Two drain hoses run down beside the steel legs of a generator's lifting frame, and each needs one hold.

- The hose sits in a P-clip. The clip's M6 screw is 24 mm from the hose's axis, which lies 10 mm off the clip's seat. The clip's foot is 12 wide.
- At one leg the screw must stand 29 mm beyond the edge of a face 40 wide; at the other, 41 mm beyond the edge of a face 50 wide. The legs' corners are rounded to 6 mm, so each face is flat only from 6 mm inside its edges. One part should do for both.
- Only the screw's head can be reached once the set is built.
- A full hose weighs about 0.25 kg; allow 5 g on the road, so 12 N in any direction.
- The legs are 3 mm mild steel and are painted after all fittings are on.
- Needed: 800 a year, for use outdoors.

A flat strip is enough: it lies on the leg and reaches out to the screw. It is laser-cut from 3 mm S235, welded on and coated with the frame.

The tab is 73 × 24 mm with 4 mm corners. From the screw it runs 61 mm toward the leg. Less the leg's 6 mm corner, 26 mm of it lie on flat steel at the nearer leg and 14 mm at the farther one, so one length serves both and each has enough edge to weld.

Nobody can hold a nut behind it, so the hole is 8.7 for an M6 clinch nut, pressed in beforehand. It is 12 mm from the tip, which leaves 7.6 mm of metal round it.

The worst lever is 41 + 6 + 24 = 71 mm from the hose to where the leg's flat begins: 12 × 71 = 852 N mm. Over 24 × 3² / 6 = 36 mm3 that is 24 MPa.

The model, in build123d:

```python
"""Hose tab."""

import math
from build123d import *

ADD = Mode.ADD
PLATE_T = 3
HOSE_TAB = ((-12, 61), 24)


def about(size, middle=0):
    return middle - size / 2, middle + size / 2


def rounded_wire(points, radii, closed):
    """Straight runs through the points, with an arc of the given radius at each."""
    points, turns = [Vector(p) for p in points], []
    for k, (p, r) in enumerate(zip(points, radii)):
        if r:
            a, b = (points[k - 1] - p).normalized(), (points[(k + 1) % len(points)] - p).normalized()
            half = math.radians(a.get_angle(b)) / 2
            turns.append((p + a * (r / math.tan(half)), p + (a + b).normalized() * (r / math.sin(half) - r), p + b * (r / math.tan(half))))
        else:
            turns.append((p,))
    edges = []
    for turn, following in zip(turns, turns[1:] + turns[:closed]):
        if len(turn) == 3:
            edges.append(Edge.make_three_point_arc(*turn))
        if (following[0] - turn[-1]).length > 1e-6:
            edges.append(Edge.make_line(turn[-1], following[0]))
    return Wire(edges)


def outline(*points):
    """A face through corners (u, v) or (u, v, radius)."""
    return Face(rounded_wire([p[:2] for p in points], [p[2] if len(p) > 2 else 0 for p in points], True))


def patch(u, v, r=0):
    return outline((u[0], v[0], r), (u[1], v[0], r), (u[1], v[1], r), (u[0], v[1], r))


def prism(axis, span, *faces, mode=ADD):
    """Extrudes a sketch over a span of an axis. The sketch's u and v are y, z for X; x, z for Y; x, y for Z."""
    low, high = sorted(span)
    plane = {"X": Plane.YZ.offset(low), "Y": Plane.XZ.offset(-high), "Z": Plane.XY.offset(low)}[axis]
    with BuildSketch(plane) as sketch:
        add(faces)
    extrude(sketch.sketch, amount=high - low, dir=plane.z_dir, mode=mode)


def block(x, y, z, r=0, mode=ADD):
    prism("Z", z, patch(x, y, r), mode=mode)


CLINCH = {4: (5.4, 7.9, 2), 5: (6.4, 8.7, 2), 6: (8.7, 11, 4)}  # hole, body, height

with BuildPart() as tab:
    block(HOSE_TAB[0], about(HOSE_TAB[1]), (-PLATE_T, 0), 4)
    Hole(CLINCH[6][0] / 2)

result = tab.part
```
